Mains and compressed air enter our benchtop machine at the back, and its cooling air is blown out there, through a service opening of 450 x 96 mm in its 1.5 mm steel rear wall. Design what closes that opening and holds the connections.

Seen from behind, with the opening's centre as datum, the wall has M4 nuts at x = ±75 and ±225, z = ±56.5. To be mounted:
- an 80 mm fan, 25 mm deep, inside; holes on a 71.5 mm square; fingers must be kept from its blades
- an IEC C14 inlet, body 30 x 28 mm, M3 screws 42 mm apart, one above the other
- an air regulator outside, 40 mm square; 12 mm connection through the wall and M4 threads 14 mm to each side of it
- an M4 earth stud

Pushing in the mains plug takes about 50 N. The setting is an ordinary workshop, at 200 machines a year.

Everything here is holes in a flat face, so the part is one laser-cut sheet: 1.5 mm DC01, brushed at the edges and powder coated white, 480 x 126 mm. It overlaps the opening by 15 mm all round and takes eight M4 screws.

The fan's grille is cut into the sheet, which saves a bought guard. Nine slots, 4.5 mm wide and 8 mm apart, fill a 76 mm circle. A finger can't pass through to the blades, and about 55 % of the circle stays open to the air.

The inlet sits near one end, 18 mm inside the line of the outer screws, so that the push on the plug goes into the wall and bows the sheet little. The regulator has a 13 mm hole with a 4.5 mm hole on each side, between inlet and fan. A 4 mm hole takes the pressed-in earth stud; the paint is masked off round it, so that the lug touches bare metal.

The part in CadQuery (millimetres):

```python
"""Rear panel. Lies flat, outer face up, as seen from behind: x to the right and y up, from the opening's centre.
FAN_X, INLET_X, REGULATOR_X and the first number of REAR_EARTH count x to the left instead; REAR_Z, REGULATOR_Z and
the second number of REAR_EARTH are heights above the bench."""

import math
import cadquery as cq

SIDES = (-1, 1)
CLEARANCE = {3: 3.4, 4: 4.5, 5: 5.5, 6: 6.6, 8: 9}
STUD_HOLE = 4  # self-clinching M4 earth studs; the paint is masked off round each
EDGE_BREAK = 0.2  # brushed off the sheet's cut edges
SHEET = 1.5
REAR_PANEL, REAR_Z = (480, 126), 89
REAR_SCREWS = [(x, z) for x in (-225, -75, 75, 225) for z in (-56.5, 56.5)]
REAR_EARTH = (170, 62)
FAN_X, INLET_X, INLET_HOLES, REGULATOR_X, REGULATOR_Z = 40, 207, [(0, -21), (0, 21)], 135, 100


def square(x, y):
    """The four corners of a hole pattern, from its half pitches."""
    return [(i * x, j * y) for i in SIDES for j in SIDES]


def shifted(points, dx, dy):
    return [(x + dx, y + dy) for x, y in points]


def patch(width, height, radius):
    return cq.Workplane("XY").rect(width, height).extrude(SHEET).edges("|Z").fillet(radius)


def pierce(part, d, points):
    return part.faces(">Z").workplane(origin=(0, 0, SHEET)).pushPoints(points).hole(d)


part = patch(*REAR_PANEL, 4)
for k in range(-4, 5):
    slot = (
        cq.Workplane("XY")
        .center(-FAN_X, 8 * k)
        .slot2D(2 * math.sqrt(38**2 - (8 * k) ** 2), 4.5)
        .extrude(SHEET)
    )
    part = part.cut(slot)
part = part.cut(patch(30.6, 28.6, 1).translate((-INLET_X, 0, 0)))  # IEC 60320 C14 filter inlet

# Round holes are covered by what they take, and stay as cut.
part = part.faces("|Z").edges().chamfer(EDGE_BREAK)

part = pierce(part, CLEARANCE[4], REAR_SCREWS + shifted(square(35.75, 35.75), -FAN_X, 0))  # 80 mm fan
part = pierce(part, CLEARANCE[3], shifted(INLET_HOLES, -INLET_X, 0))
part = pierce(part, STUD_HOLE, [(-REAR_EARTH[0], REAR_EARTH[1] - REAR_Z)])
part = pierce(part, 13, [(-REGULATOR_X, REGULATOR_Z - REAR_Z)])
part = pierce(part, CLEARANCE[4], [(-REGULATOR_X + s * 14, REGULATOR_Z - REAR_Z) for s in SIDES])

result = part
```
